Four of these parts carry the front frame and touch screen of a pipetting head, about 1.4 kg together, from a 12 mm plate at the back of the head, and they set the 0.3 mm seam between the frame and the cover behind it. The frame's rear face and the plate's front face must stand 77 mm apart; on each axis the frame has an M4 thread 10 mm deep and the plate a 4.5 mm hole, and the cover's side wall passes 5 mm from the axis. No screw may show at the front, and the frame comes on last, when only the back of the plate can be reached; 600 a year, used dry and indoors.

Each spacer bears 1.4 x 9.81 / 4 = 3.4 N, so length matters more than strength. The body is 77 mm between two turned faces, because an error here shows directly in the 0.3 mm seam.

Access decides the two ends. One has an M4 stud, 6 mm long, which screws into the frame beforehand, so the spacers come on with it. The other has a blind M4 thread, 12 mm deep, for a screw through the back plate. An M4 x 20 screw leaves 20 - 12 = 8 mm for it. Nothing is seen from the front.

A diameter of 8 mm leaves 2 mm of wall round the thread and 1 mm to the cover. The stud is relieved to 3 mm diameter at its root, so that the shoulder, and not the end of the thread, meets the frame.

Aluminium bar turns quickly and is enough for this load. The parts are tumbled and left uncoated.

CAD program (OpenSCAD, mm):

```openscad
// Bezel spacer.

$fn = 96;
eps = 0.01;

TAPPED = 12;  // depth of the blind M4 hole
THREAD_RELIEF = 1.1;
HEAD_SEAM = -39;
BEZEL_LIP = 2;
BACK_Y = 40;
STAY_D = 8;
STAY_STUD = 6;
STAY_L = BACK_Y - HEAD_SEAM - BEZEL_LIP;

// A profile of (diameter, z), revolved about z.
module turned(profile) {
    rotate_extrude()
        polygon([for (p = profile) [p[0] / 2, p[1]]]);
}

// Profile of a threaded end, from its tip at z = -length to its relief at the shoulder.
function stud(m, length) = [
    [0, -length],
    [m - 1, -length],
    [m, 0.5 - length],
    [m, -THREAD_RELIEF],
    [0.75 * m, -THREAD_RELIEF],
    [0.75 * m, 0]
];

module stay() {
    difference() {
        turned(concat(stud(4, STAY_STUD), [[STAY_D, 0], [STAY_D, STAY_L], [0, STAY_L]]));
        translate([0, 0, STAY_L - TAPPED])
            cylinder(d = 4, h = TAPPED + eps);
    }
}

stay();
```
